I need a small connector that ties two parallel beams together and carries a shaft between them. The beams' centre planes are 16 mm apart and each beam is 7.8 mm thick, so the gap is 8.2 mm. Their facing holes share one axis: 4.9 mm bore, with a recess 6.2 mm wide and 0.8 mm deep at both mouths.

The shaft crosses that axis at a right angle, midway between the beams. It is a cross-shaped axle, 4.7 mm over its tips, turned slowly by hand. In some places a standard snap pin for a 4.9 mm hole goes there instead. Allow for a side push of 10 N from a hand on the shaft's knob. Customers must be able to push the piece in and pull it out without tools, many times. We use 300,000 a year, indoors.

The piece has to snap into two beams and be a bearing between them, so I mould it in acetal, which springs and slides well.

The body is 8.0 mm long between the beams, which leaves 0.1 mm at each face. A 5.9 mm collar, 0.8 mm high, sits in each beam's recess. From there each pin reaches through its beam. It is 4.93 mm in diameter, slightly over the 4.9 mm hole, so it holds by friction. A 3.2 mm bore and a 1 mm slot let its end close. The lips measure 5.5 mm across and are ramped both ways, so they snap into the far recess and still pull out by hand.

The shaft's hole is round, 4.9 mm in diameter, which gives the axle 0.2 mm of play. It runs through a 7.4 mm boss, 7.8 mm long, with the standard recesses for a snap pin. The mould halves form this hole and two core pins form the bores, so the piece needs no other side cores.

CAD program (CadQuery, mm):

```python
"""Bearing pin. Two pins along Z, with a pin hole along Y between them."""

import math
import cadquery as cq

M = 8.0                         # one module: the hole pitch
WIDE = 7.4
THICK = 7.8
HOLE = 4.9                      # kit pin hole
RECESS, RECESS_DEEP = 6.2, 0.8  # at both mouths, for a pin's collar or lip
DRAFT = 0.6
PIN_TIGHT = 4.93
PIN_BORE = 3.2
PIN_COLLAR, PIN_SLOT, PIN_SLOT_DEEP = 5.9, 1.0, 6.0
PIN_LIP, LIP_FOLDED = 5.5, 4.88   # over a pin's lips: free, and sprung together, when they form one circle that passes a pin hole
PIN_END = M - 0.1
SLOPE = math.tan(math.radians(DRAFT))


def turned(*points):
    """A solid of revolution about Z from (radius, z) points."""
    return cq.Workplane("XZ").polyline(points).close().revolve(360, (0, 0, 0), (0, 1, 0))


def pin_hole(thick=THICK, d=HOLE):
    """A pin hole along Z with its two recesses, drafted from the middle."""
    top, step = thick / 2, thick / 2 - RECESS_DEEP
    half = [(d / 2 + step * SLOPE, step), (RECESS / 2 - RECESS_DEEP * SLOPE, step), (RECESS / 2, top), (0, top)]
    return turned(*[(r, -z) for r, z in half[::-1]], (d / 2, 0), *half)


def pin_end(d=PIN_TIGHT, collar=True):
    """One module of pin from z = 0 up: a split tube with two low lips, ramped both ways, that snap into a recess and pull out by hand."""
    r, bore, step, crest = d / 2, PIN_BORE / 2, M - 0.1 - RECESS_DEEP, LIP_FOLDED / 2
    rise = (PIN_LIP - LIP_FOLDED) / 2
    foot = [(PIN_COLLAR / 2, 0), (PIN_COLLAR / 2, RECESS_DEEP), (r, RECESS_DEEP)] if collar else [(r, 0)]
    lip = turned((0, step - 0.15), (crest - 0.45, step - 0.15), (crest, step + 0.3), (crest - 0.36, PIN_END), (0, PIN_END))
    return (
        turned((0, 0), *foot, (r, step + 0.3), (crest - 0.25, PIN_END), (0, PIN_END))
        .union(lip.translate((-rise, 0, 0)))
        .union(lip.translate((rise, 0, 0)))
        .cut(cq.Workplane("XY").circle(bore).extrude(M))
        .cut(cq.Workplane("XY", origin=(0, 0, PIN_END)).rect(PIN_SLOT, M).extrude(-PIN_SLOT_DEEP))
    )


def boss(d=WIDE, long=THICK):
    """A round boss along Z, drafted from the middle."""
    end = d / 2 - long / 2 * SLOPE
    return turned((0, -long / 2), (end, -long / 2), (d / 2, 0), (end, long / 2), (0, long / 2))


pin = boss().rotate((0, 0, 0), (1, 0, 0), 90)
pin = pin.union(cq.Workplane("XY").circle(3.5).extrude(M / 2, both=True))
for side in (0, 180):
    pin = pin.union(pin_end().translate((0, 0, M / 2)).rotate((0, 0, 0), (1, 0, 0), side))
pin = pin.cut(pin_hole().rotate((0, 0, 0), (1, 0, 0), 90))

result = pin
```
